- Floor of a 170 kg benchtop liquid-handling robot; 150 a year.
- Datum: x from the centreline, y back from the machine's front face, in mm.
- Four M8 levelling feet below: x ±510, y 120 and 700.
- Side plates, 10 mm thick, stand on it at x ±585, with M4 screws from below at y 120, 430, 740. The front plate takes two more at x ±300, y 58.
- Heater module on top: rail, M4 at x 178.5 and 201.5, y 422 and 542; M6 stops at x 216, y 394 and 570; motor, M4 at x 277, y 559 and 627; M6 idler at x 277, y 373.
- Two pumps: M4 at x −330 and −230, y 220 and 560.
- Door hinges: M4 at x ±491 and ±519, y 46.
- Earth screws, M4, each with a 10 mm ring lug on the top face, on bare metal: (530, 660), (200, 46).
- Cooling air enters from below around (190, 220).
- The rear panel's inner face is at y 798.

Everything here mounts flat, so the part is a plate: aluminium 6061-T6, 8 mm thick, laser-cut, then drilled and tapped in a jig and anodised. Anodising insulates, so the two earth threads and a 12 mm circle round each on the top face are masked and stay bare. It measures 1,180 × 759 mm, which reaches the outer faces of the side plates and the rear panel.

The side plates stand 75 mm outside the feet, so the base bends between them. Half the weight gives 834 N × 75 mm = 62,600 N mm. Over the full 759 × 8 mm section that is about 8 MPa. It will be higher close to the feet, but there is ample reserve.

The thickness also gives the M8 feet 8 mm of thread, so they need no nuts. Screws into the frame pass through 4.5 mm holes; everything else that stands on the base is screwed into tapped through-holes.

Six slots of 110 × 8 mm let in cooling air. Narrow slots leave bars between them, where one large window would leave the plate open.

The part in CadQuery (millimetres):

```python
"""Base."""

import cadquery as cq

DEPTH = 800
SKIN = 2
RIB_X = (-505, -250, 0, 250, 505)
HINGE_REACH = 20
FLAP_AXIS = (26, 35)
FRAME_X, PLATE, WALL = 580, 8, 10
FRONT_Y = 54
REAR_Y = DEPTH - SKIN
PROCESS_X = 190
NEST_PITCH = 92
NEST_Y = [165 + NEST_PITCH * k for k in range(4)]
PULLEY_R = 23.5
BELT = 1.5
STOP_R = 5
MODULE_RAIL = 166
STOP_OFFSET = 26
CARRIER_X = 172
BED_CARRIAGE_X = 85
BED_EDGE = 62
SLIDE_PULLEYS, SLIDE_BELT_Y = (20, 240), BED_EDGE + BELT + PULLEY_R
MODULE = cq.Location((PROCESS_X, NEST_Y[3] + CARRIER_X, 0), (0, 0, 1), -90)
EARTHS = {"base": [(530, 660), (200, 46)]}
PUMP_AT = (-280, 220)
WASTE_PUMP_AT = (-280, 560)
CLEAR = {3: 3.4, 4: 4.5, 5: 5.5, 6: 6.6}
SIDES = (-1, 1)


def grid(du, dv, at=(0, 0), nu=2, nv=2):
    return [(at[0] + du * (i - (nu - 1) / 2), at[1] + dv * (j - (nv - 1) / 2)) for i in range(nu if du else 1) for j in range(nv if dv else 1)]


def within(place, spots):
    return [(place * cq.Location((u, v, 0))).toTuple()[0][:2] for u, v in spots]


def rail_holes(length, wide=True, used=True):
    """A rail's holes about its middle; used keeps every second row, counted from the nearer end."""
    pitch = 40 if wide else 60
    count = round(length / pitch)
    rows = [k for k in range(count) if not used or min(k, count - 1 - k) % 2 == 0]
    return [(pitch * (k - (count - 1) / 2), v) for k in rows for v in ((-11.5, 11.5) if wide else (0,))]


FEET = grid(1020, 580, (0, 410))
BASE_SCREWS = grid(2 * FRAME_X + WALL, 310, (0, 430), nv=3) + grid(600, 0, (0, FRONT_Y + PLATE / 2))
LEAF_SCREWS = grid(28, 0, (0, HINGE_REACH))
PUMP_SCREWS = grid(100, 0)
MOUNT_SCREWS = grid(68, 0)
SLIDE_RAIL = cq.Location((BED_CARRIAGE_X + NEST_PITCH / 2, 0, 0))
SLIDE_STOPS = grid(MODULE_RAIL + 2 * STOP_R, 0, (0, STOP_OFFSET))

rail, motor = MODULE * SLIDE_RAIL, MODULE * cq.Location((SLIDE_PULLEYS[0], SLIDE_BELT_Y, 0))

result = (
    cq.Workplane("XY")
    .moveTo(0, (FRONT_Y - 15 + REAR_Y) / 2)
    .rect(2 * (FRAME_X + WALL), REAR_Y - FRONT_Y + 15)
    .extrude(-PLATE)
    .edges("|Z")
    .fillet(3)
    .pushPoints(grid(0, 18, (PROCESS_X, 220), nv=6))
    .slot2D(110, 8)
    .cutBlind(-PLATE)  # air for the heat sink
    .pushPoints(BASE_SCREWS)
    .hole(CLEAR[4])
    .pushPoints(FEET)
    .hole(8)
    .pushPoints(EARTHS["base"])
    .hole(4)
    .pushPoints([(s * RIB_X[-1] + u, FLAP_AXIS[0] + v) for s in SIDES for u, v in LEAF_SCREWS])
    .hole(4)
    .pushPoints([(x + u, y + v) for x, y in (PUMP_AT, WASTE_PUMP_AT) for u, v in PUMP_SCREWS])
    .hole(4)
    .pushPoints(within(rail, rail_holes(MODULE_RAIL)) + within(motor, MOUNT_SCREWS))
    .hole(4)
    .pushPoints(within(rail, SLIDE_STOPS) + within(MODULE, [(SLIDE_PULLEYS[1], SLIDE_BELT_Y)]))
    .hole(6)
)
```
